Design the wrapped plate that forms the back and floor of a backhoe bucket.

Datum: the bucket's pivot pin; x away from it along the bucket's flat top, y into the bucket. Sizes in mm.

- A stiffening beam is welded on the outside of the flat top, from x = 26 to 112, at y = 60.
- The link's eye turns about x = 172, y = 29, with a radius of 30, outside the shell.
- The floor ends at x = 94, y = 316, heading 148.5 degrees from x. A 12.7 thick cutting lip carries on from there.
- Flat side plates, 4.76 thick, close the ends, 282.5 apart inside. They should find their place without measuring.
- Up to 16 kN at the teeth, and scouring by soil.
- Spoil must slide out.
- 400 a year.

Spoil sticks in corners, so the back is one long curve between a flat top and a flat floor. Its outside radius is 106 mm, through 148.5 degrees, and it passes about 5 mm clear of the link's eye.

The plate is 4.76 mm S355. The 16 kN at the teeth, pushing along the floor and spread over the width, is only 16,000 / (282.5 x 4.76) = 12 MPa there. A quarter turn round the curve it has a lever of 106 mm, and the plate alone would see 16,000 x 106 / (282.5 x 4.76² / 6) = 1,590 MPa. So the side plates must be welded to it along the whole curve. They are about 200 mm deep there and take the bending at 16,000 x 106 / (2 x 4.76 x 200² / 6) = 27 MPa. With them on, scouring matters more than strength.

I bump-form the curve on the press brake, in 12 strokes of 12.4 degrees. Each leaves a flat about 21 mm long, shallow enough for soil to slide over. The floor then runs straight for about 125 mm to the lip.

The shell is 282.5 mm wide and fits between the sides. A 24 mm tab at each edge, centred 50 mm behind the lip, goes into a slot in the side plate and ends 0.5 mm below its outer face. That sets the sides along the floor. A side can still swing on its one short tab, so its curved edge, cut to the same 106 mm radius, is clamped flush with the back before welding.

The model, in CadQuery:

```python
"""Bucket shell."""

from math import cos, radians, sin
import cadquery as cq

T5 = 4.76
BEND_T5 = 6
BUCKET_W = 146
SHELL_R = 106
SHELL_WRAP = 148.5
SHELL_STEPS = 12
SHELL_EDGE = cq.Vector(25, 60)
SHELL_CENTRE = cq.Vector(137, 166)
SHELL_FLOOR = 115


def polar(length, angle):
    return cq.Vector(length * cos(radians(angle)), length * sin(radians(angle)))


LIP = cq.Plane(
    origin=SHELL_CENTRE + polar(SHELL_R, SHELL_WRAP - 90) + polar(SHELL_FLOOR, SHELL_WRAP),
    xDir=polar(1, SHELL_WRAP),
    normal=(0, 0, 1),
)

step = SHELL_WRAP / SHELL_STEPS


def corners(radius):
    """The corners of the faceted wrap whose flats touch the given radius."""
    return [SHELL_CENTRE + polar(radius / cos(radians(step / 2)), step * (k + 0.5) - 90) for k in range(SHELL_STEPS)]


def from_centre(edge):
    return (edge.Center() - SHELL_CENTRE).Length


outline = [
    SHELL_EDGE,
    *corners(SHELL_R),
    LIP.origin,
    LIP.toWorldCoords((0, T5)),
    *reversed(corners(SHELL_R - T5)),
    SHELL_EDGE + cq.Vector(0, T5),
]

shell = cq.Workplane("XY").polyline(outline).close().extrude(BUCKET_W - T5, both=True)

# bends: outside radius, then inside radius
shell = shell.edges("|Z").filter(lambda e: SHELL_R < from_centre(e) < SHELL_R + T5).fillet(BEND_T5 + T5)
shell = shell.edges("|Z").filter(lambda e: from_centre(e) < SHELL_R).fillet(BEND_T5)

tab = cq.Workplane(LIP).center(-50, T5 / 2).box(24, T5, 2 * BUCKET_W - 1)

result = shell.union(tab)
```
